A cast aluminium nozzle body gets dropped and dragged, and needs a cover against knocks. The body is a 110 mm cylinder, with a 2 mm chamfer at its front face; from a corner 143 mm behind that face, rounded at 8 mm radius, it tapers to 84 mm at 154.5 mm. A 58 mm branch leaves underneath and slants to the rear, at 50 degrees to the body's axis, which its own axis crosses at 59 mm. On top, 6 mm from the front face, is an M6 lock screw that a hex key must reach. A 110 mm collar turns 1 mm ahead of the front face. The cover has to go on over the finished body, stay put without tools, and stand sun, rain and foam. We need 500 a year.

A stretched rubber sleeve needs no fasteners. It is compression moulded in EPDM, which stands weather and foam, with a 109.2 mm bore that grips the 110 mm body and a wall of 2.9 mm.

Friction alone could let it creep, so a lip at each end reduces the bore to 105.2 mm. The front lip fills the body's chamfer and ends level with its face, clear of the turning collar. The rear one hooks over the rounded shoulder, between 141 and 145 mm.

The branch is in the way of a closed tube. A 62 mm notch, cut along the branch's own slant and open to the rear, lets the sleeve slide on from the front. But it leaves a closed ring only over the first 64 mm; behind that the sleeve has a 62 mm gap underneath, so no tension holds the rubber or the rear lip to the body, and dragging could peel them off. The flaps beside the notch are therefore bonded to the body with a contact adhesive made for EPDM, in a strip 20 mm wide along the notch's sides and the rear edge. This adhesive grips at first touch, so it goes on once the sleeve is in place: the flaps are turned back, roughened and wiped clean, they and the body are coated, and when both coats are touch-dry the flaps are pressed down. A 7 mm hole gives the key its way to the lock screw. The front edge tapers from 115 to 110 mm to meet the collar.

CAD program (FreeCAD, mm):

```python
"""Guard. z = 0 is the body's front face, z runs to the rear and +X points down."""

import FreeCAD as App
import Part
from FreeCAD import Vector

BODY_D = 110
BODY_L = 154.5
BRANCH_D = 58
BRANCH_ANGLE = 50
BRANCH_Z = 59
BRANCH = App.Placement(Vector(0, 0, BRANCH_Z), App.Rotation(Vector(0, 1, 0), BRANCH_ANGLE))
WATER_D = 76
BODY_SET_Z = 6
GUARD_D, GUARD_L = 115, 145
GUARD_STRETCH, GUARD_HOLE = 0.8, 7
BODY_CHAMFER = 2
COLLAR_D = 110


def outermost(shape, z):
    """The circular edges of the guard's full diameter at height z."""
    return [
        e for e in shape.Edges
        if isinstance(e.Curve, Part.Circle)
        and abs(e.Curve.Radius - GUARD_D / 2) < 1e-4
        and abs(e.Curve.Center.z - z) < 1e-4
    ]


bore = BODY_D - GUARD_STRETCH
lip_d = bore - 2 * BODY_CHAMFER  # a lip hooks over each end of the body
profile = [
    (lip_d / 2, 0), (COLLAR_D / 2, 0), (GUARD_D / 2, 3.5), (GUARD_D / 2, GUARD_L),
    (lip_d / 2, GUARD_L), (bore / 2, GUARD_L - 4), (bore / 2, BODY_CHAMFER),
]
points = [Vector(r, 0, z) for r, z in profile]
guard = Part.Face(Part.makePolygon(points + points[:1])).revolve(Vector(0, 0, 0), Vector(0, 0, 1), 360)
guard = guard.makeFillet(3, outermost(guard, GUARD_L))
guard = guard.makeFillet(1, outermost(guard, 3.5))

# the notch for the branch is open to the rear; the box named front keeps it below the axis
# the flaps beside it are bonded to the body, in a strip 20 wide along the notch's sides and the rear edge
front = Part.makeBox(2 * BODY_L, 2 * BODY_L, 2 * BODY_L, Vector(0, -BODY_L, -BODY_L))
notch_r = (BRANCH_D + 4) / 2
arc = Part.Arc(Vector(0, -notch_r, 0), Vector(notch_r, 0, 0), Vector(0, notch_r, 0)).toShape()
sides = Part.makePolygon([
    Vector(0, notch_r, 0), Vector(-2 * BRANCH_D, notch_r, 0),
    Vector(-2 * BRANCH_D, -notch_r, 0), Vector(0, -notch_r, 0),
])
notch = Part.Face(Part.Wire([arc] + sides.Edges)).extrude(Vector(0, 0, BODY_L))
notch.Placement = BRANCH
notch = notch.common(front)
hole = Part.makeCylinder(GUARD_HOLE / 2, BODY_D, Vector(-WATER_D / 2, 0, BODY_SET_Z), Vector(-1, 0, 0))

result = guard.cut(notch).cut(hole)
Part.show(result)
```
